All lines of a robot enter its cast base through one opening, 144 × 88 mm with 15 mm corners, and this part closes it and carries the connectors. Measured from the opening's centre, four M5 threads lie at ±74 and ±45 mm; the flat face round it is 166 × 108 mm, and a 2 mm rubber gasket lies between.

It must hold:
- a size 24B power housing (flange 140 × 43, body behind 107 × 33, M4 screws on 130 × 32)
- a round signal connector (flange 40 square, body 31, M3 screws on 31.75 square)
- an M14 air union with 17 mm hexagon
- two M20 battery holders with 24 mm rims, changed from outside
- behind it, a 40 × 30 mm circuit board on two M3 standoffs.

Plugs are pulled by hand in a dusty hall. We build 400 a year.

Five fittings and a board have to share an opening of 144 × 88 mm, so the layout comes first. The power housing is nearly as wide as the opening and takes the upper half, with a 112 × 36 mm cutout centred 23 mm above the middle. Below it lie the signal connector at the left (32 mm hole), the two battery holders at the right (20.5 mm holes, 30 mm apart) and the air union above them at the edge. The board's two 4.2 mm standoff holes fit between signal connector and batteries.

The plate is 164 × 106 mm, which covers the gasket and stays on the flat face. S235, 4 mm thick, gives the M4 screws more than five threads and the M3 screws seven, so these screws need no loose nuts behind.

A laser cuts the outline and openings, and tumbling blunts their edges, since hands pull plugs here. The threaded holes and those for the standoffs are then drilled, and the plate is painted. Stoppers keep the paint out of these holes, and masks keep it off a 10 mm circle round each M5 hole at the front: the plate lies on rubber, and bare metal under the four screw heads earths it to the base.

CAD program (FreeCAD, mm):

```python
"""Connector plate."""

import math
import FreeCAD as App
import Part
from FreeCAD import Vector

CLEARANCE = {3: 3.4, 4: 4.5, 5: 5.5, 6: 6.6, 8: 9, 10: 11, 12: 13.5, 16: 18}


def polar(r, angle, x=0, y=0):
    return x + r * math.cos(math.radians(angle)), y + r * math.sin(math.radians(angle))


def corners(w, h, x=0, y=0):
    return [(x + i * w / 2, y + j * h / 2) for i, j in ((1, -1), (1, 1), (-1, 1), (-1, -1))]


def disc(d, x=0, y=0):
    return Part.Wire(Part.Circle(Vector(x, y, 0), Vector(0, 0, 1), d / 2).toShape())


def oblong(w, h, r, x=0, y=0):
    bends = [[Vector(*polar(r, start + turn, *p), 0) for turn in (0, 45, 90)]
             for p, start in zip(corners(w - 2 * r, h - 2 * r, x, y), (-90, 0, 90, 180))]
    edges = []
    for bend, following in zip(bends, bends[1:] + bends[:1]):
        edges.append(Part.Arc(*bend).toShape())
        edges.append(Part.LineSegment(bend[2], following[0]).toShape())
    return Part.Wire(edges)


PANEL_OUTLINE = oblong(164, 106, 6)
PANEL_T = 4
HOLDER_D = 20
HOLDER_POINTS = [(14, -29), (44, -29)]
POWER_POINT, SIGNAL_POINT, UNION_POINT, BOARD_POINT = (0, 23), (-49, -26), (61, -9), (-15, -22)  # on the connector plate
BOARD_HOLES = [(-15.5, 10.5), (15.5, -10.5)]
PANEL_SCREWS = corners(148, 90)
POWER_SCREWS = corners(130, 32, *POWER_POINT)  # size 24B bulkhead housing
SIGNAL_SCREWS = corners(31.75, 31.75, *SIGNAL_POINT)  # MIL-DTL-26482 shell 22
PANEL_CUTOUTS = [oblong(112, 36, 3, *POWER_POINT), disc(32, *SIGNAL_POINT), disc(14.5, *UNION_POINT),
                 *[disc(HOLDER_D + 0.5, *p) for p in HOLDER_POINTS],
                 *[disc(CLEARANCE[5], *p) for p in PANEL_SCREWS]]
# Threads run right through the plate, at their nominal diameter; the board's x and y lie along the plate's y and x
PANEL_WORK = [*[disc(4, *p) for p in POWER_SCREWS], *[disc(3, *p) for p in SIGNAL_SCREWS],
              *[disc(4.2, BOARD_POINT[0] + y, BOARD_POINT[1] + x) for x, y in BOARD_HOLES]]


def pad(outline, height, z=0):
    """Extrudes an outline upwards from the height z."""
    block = Part.Face(outline).extrude(Vector(0, 0, height))
    return block.translated(Vector(0, 0, z))


piece = pad(PANEL_OUTLINE, PANEL_T)
result = piece.cut([pad(cutout, PANEL_T + 2, -1) for cutout in PANEL_CUTOUTS + PANEL_WORK])
Part.show(result)
```
